One removable floor carries a rover's drive electronics over a deck opening 274 mm wide, from 230 mm ahead of the middle axle to 35 mm behind it, between walls 290 mm apart; a cross member bridges the opening from 170 to 200 mm ahead, its top flush with the underside of the 4 mm deck; the deck has 4.5 mm screw holes 120 mm either side of centre, 250 mm ahead and 44 mm behind. On it go, with screw pitches in brackets, a converter 86 × 100 mm (60 × 60), three motor controllers 40 × 80 (50), a contactor 40 × 58 (46), a breaker block 60 × 36 (44), these with tapped bases, a resistor 16 × 30 (42), a diode 18 × 18 (30) and a circuit board 146 × 100 (136 × 90) that stands on 40 mm spacers, partly over the 36 mm high converter, plus four M5 posts, 126 mm either side, 46 mm ahead and 20 mm behind, under a shelf that a hand may press with 100 N. Six 7 mm motor leads and six 3.5 mm encoder leads come up from below, where the two rearmost motor leads need holding up.

Everything here should be wired on the bench and lowered in as one unit, so the floor is a single flat plate with no loose nuts. It is 4 mm 5052, laser cut, with the small holes drilled.

At 284 × 373 mm it overlaps the opening by 5 mm at each side and clears the walls by 3 mm. The posts' screws lie 11 mm inside the opening's side edges, so a press on the shelf goes almost straight into the deck.

Units with tapped bases are screwed from below through plain holes. The controllers' front screws lie over the cross member, 4 mm down, so they need button heads: these are 2.2 mm high and leave 1.8 mm, where M4 cap heads would touch. Ten M4 threads in the plate itself serve the deck screws, the resistor, the diode and two cable clips on the underside.

Four 25 mm holes take grommets with an 18 mm bore. Three lie behind the controllers, each for one axle's two motor leads, and the fourth takes all six encoder leads.

The model, in build123d:

```python
"""Electronics floor."""

from build123d import *

VALVE_D = 7.7
PLATE_T = 4
FLOOR_GROMMET = (25, 18)
C_MOUNT = 25.4
FLOOR_W, FLOOR_FRONT, FLOOR_REAR, FLOOR_SCREWS = 284, -318, 55, [(x, y) for x in (-120, 120) for y in (-250, 44)]
CONTROLLERS_X, GROMMETS_Y = (34, 77, 120), -72  # one controller for each axle
FLOOR_GROMMETS = [(x, GROMMETS_Y) for x in (-12, *CONTROLLERS_X)]  # the encoders' leads, then each axle's motor leads
P_CLIPS = [((12, 26), 180), ((40, -28), -90)]  # under the floor: the screw, and the angle at which the loop lies from it
P_CLIP_SCREWS = [screw for screw, _ in P_CLIPS]
POSTS = [(x, y) for x in (-126, 126) for y in (-46, 20)]
CONTROL_AT = (-64, -164)
CONTROL_HOLES = [(x, y) for x in (-68, 68) for y in (-45, 45)]
CONVERTER = ((-83, -122), (86, 100, 36), (60, 60))
CONTROLLERS = [((x, -148), (40, 80, 30), (0, 50)) for x in CONTROLLERS_X]
CONTACTOR = ((-20, 0), (40, 58, 42), (0, 46))
BREAKER_BLOCK = ((50, 30), (60, 36, 24), (44, 0))
PRECHARGE = ((-55, -6), (16, 30, 14), (0, 42))
BYPASS = ((12, -22), (18, 18, 12), (0, 30))
PITCH = {3: 0.5, 4: 0.7, 5: 0.8, 6: 1, 8: 1.25, 10: 1.5, 12: 1.5, 16: 1.5, 22: 1.5, VALVE_D: 0.794, C_MOUNT: 0.794}  # fine from M12, as on glands
CLEAR = {3: 3.4, 4: 4.5, 5: 5.5, 6: 6.6, 8: 9}
DOWN = (0, 0, -1)


def plain(at, along, d, depth):
    """A drilled hole that starts at a face and runs along a direction."""
    return {"at": list(at), "along": list(along), "d": d, "depth": depth}


def tapped(at, along, size, thread, through=False):
    """A tapped hole; a blind one is drilled two pitches deeper than its thread."""
    return plain(at, along, round(size - PITCH[size] + 0.01, 1), thread + 2 * PITCH[size]) | {"tap": size, "tap_depth": thread + 2 * PITCH[size] * through} | ({"depth": thread + 4 * PITCH[size]} if through else {})


def drill(holes):
    """Cuts holes out of the part that is being built."""
    cutters = []
    for h in holes:
        r, depth = h["d"] / 2, h["depth"]
        if "tap" in h:
            mouth = [(h["tap"] / 2, 0), (h["tap"] / 2, h["tap_depth"]), (r, h["tap_depth"])]
        elif "countersink" in h:
            mouth = [(h["countersink"] / 2, 0), (r, h["countersink"] / 2 - r)]
        else:
            mouth = [(r, 0)]
        half = Face(Wire.make_polygon([(x, 0, z) for x, z in [(0, 0), *mouth, (r, depth), (0, depth + 0.6 * r)]]))
        cutters.append(Plane(h["at"], z_dir=h["along"]).location * Solid.revolve(half, 360, Axis.Z))
    add(cutters, mode=Mode.SUBTRACT)


def base_holes(unit):
    """Where the screws of a bought unit stand, from the middle of its base."""
    across, along = unit[2]
    return sorted({(x * across / 2, y * along / 2) for x in (-1, 1) for y in (-1, 1)})


def unit_screws(*units):
    return [(unit[0][0] + x, unit[0][1] + y) for unit in units for x, y in base_holes(unit)]


def offsets(origin, points):
    return [(origin[0] + x, origin[1] + y) for x, y in points]


FLOOR_UNIT_SCREWS, FLOOR_FLANGE_SCREWS = unit_screws(CONVERTER, *CONTROLLERS, CONTACTOR, BREAKER_BLOCK), unit_screws(PRECHARGE, BYPASS)
FLOOR_HOLES = ([tapped((*p, PLATE_T), DOWN, 4, PLATE_T, through=True) for p in FLOOR_SCREWS + FLOOR_FLANGE_SCREWS + P_CLIP_SCREWS]
               + [plain((*p, PLATE_T), DOWN, CLEAR[3], PLATE_T) for p in offsets(CONTROL_AT, CONTROL_HOLES)])

with BuildPart() as floor:
    with BuildSketch():
        with Locations((0, (FLOOR_FRONT + FLOOR_REAR) / 2)):
            RectangleRounded(FLOOR_W, FLOOR_REAR - FLOOR_FRONT, 2)
        for places, d in ((FLOOR_GROMMETS, FLOOR_GROMMET[0]), (POSTS, CLEAR[5]), (FLOOR_UNIT_SCREWS, CLEAR[4])):
            with Locations(*places):
                Circle(d / 2, mode=Mode.SUBTRACT)
    extrude(amount=PLATE_T)
    drill(FLOOR_HOLES)

result = floor.part
```
